Fixed part of a small outrunner motor hung under a plate. It carries the stator and both bearings. Datum: the plate's underside on the rotor's axis; depths run downward.

- Plate: four countersunk M2 screws on a 9 mm circle, reaching 3.0 mm below it.
- Bearings: two, 1.5 x 4 x 2 mm. The upper one's top face lies at depth 0, the lower one's bottom face at 9.0.
- Stator: bore 5.44 mm, from depth 5.0 to 9.0. Its coils rise to 4.1, between 3.8 and 5.8 mm radius, and three leads leave above them.
- The turning bell begins at depth 4.5 and reaches 8.8 mm radius.
- Loads: 2.2 N thrust upward through the lower bearing, 15 N mm of torque, and crash knocks.
- Up to 70,000 rpm, so the bearings must be in line.
- Cooling air comes from above.
- 4,800 a year.

Two bearings in line at 70,000 rpm make this a turned part. 7075 keeps it light and holds M2 threads.

Each bearing sits in a 3.99 mm seat, a light press, 2 mm deep. The bore narrows to 3.2 mm between them, which leaves a shoulder behind each outer ring; the lower one takes the thrust. Outside, a 6.6 mm collar ends at depth 5.0 and sets the stator's height. The tube below is 5.4 mm, 0.02 mm a side under the stator's bore for adhesive, with a 0.7 mm wall round the lower bearing.

The flange is 13 mm across and 2.7 mm thick, so the screws use all of its thread and end 1.1 mm above the coils. Torque loads each screw with only 15/(4 × 4.5) = 0.8 N. The flange is therefore milled to a cross with 3.8 mm arms, which opens ways for air and leads. The 2.5 mm blends between the arms stay outside the collar, so the cutter does not touch it.

CAD program (build123d, mm):

```python
"""Motor base."""

import functools
import math
from build123d import *

M2 = 2.0
MOTOR_PCD = 9.0
BASE_D, BASE_T, BASE_ARM_W, BASE_BLEND = 13.0, 2.7, 3.8, 2.5
SEAT_D, TUBE_D, TUBE_BORE = 6.6, 5.4, 3.2
STATOR_H = 4.0
STATOR_TOP = -5.0
STATOR_END = STATOR_TOP - STATOR_H
BEARING_D = 4.0
BEARING_W = 2.0
BEARING_SEAT = BEARING_D - 0.01
LEAD_IN = 0.15


def outline(points, mirrored=False):
    """A face through (x, y) points; (x, y, r) is reached by an arc, clockwise if r > 0. mirrored: the points are one half, from and to x = 0."""
    with BuildSketch(mode=Mode.PRIVATE) as face:
        with BuildLine():
            for a, b in zip(points, points[1:] + ([] if mirrored else points[:1])):
                RadiusArc(a[:2], b[:2], b[2]) if len(b) > 2 else Line(a[:2], b)
            if mirrored:
                mirror(about=Plane.YZ)
        make_face()
    return face.sketch_local


def near(vertices, points, within):
    return [v for v in vertices if any(math.dist((v.X, v.Y), p) < within for p in points)]


def turned(profile):
    """Revolves (r, z) points about the z axis."""
    with BuildPart(mode=Mode.PRIVATE) as body:
        with BuildSketch(Plane.XZ):
            add(outline(profile))
        revolve(axis=Axis.Z)
    return body.part


@functools.cache
def base_cross():
    with BuildSketch(mode=Mode.PRIVATE) as cross:
        Rectangle(2 * BASE_D, BASE_ARM_W)
        Rectangle(BASE_ARM_W, 2 * BASE_D)
        fillet(near(cross.vertices(), [(0, 0)], BASE_ARM_W), BASE_BLEND)
    return cross.sketch_local


seat, lead = BEARING_SEAT / 2, LEAD_IN
with BuildPart() as base:
    add(turned([(seat + lead, 0), (BASE_D / 2, 0), (BASE_D / 2, -BASE_T), (SEAT_D / 2, -BASE_T), (SEAT_D / 2, STATOR_TOP), (TUBE_D / 2, STATOR_TOP), (TUBE_D / 2, STATOR_END + lead),
                (TUBE_D / 2 - lead, STATOR_END), (seat + lead, STATOR_END), (seat, STATOR_END + lead), (seat, STATOR_END + BEARING_W), (TUBE_BORE / 2, STATOR_END + BEARING_W),
                (TUBE_BORE / 2, -BEARING_W), (seat, -BEARING_W), (seat, -lead)]))
    with BuildSketch():
        add(base_cross())
    extrude(amount=STATOR_END, mode=Mode.INTERSECT)
    with PolarLocations(MOTOR_PCD / 2, 4):
        Hole(M2 / 2, BASE_T)

result = base.part
```
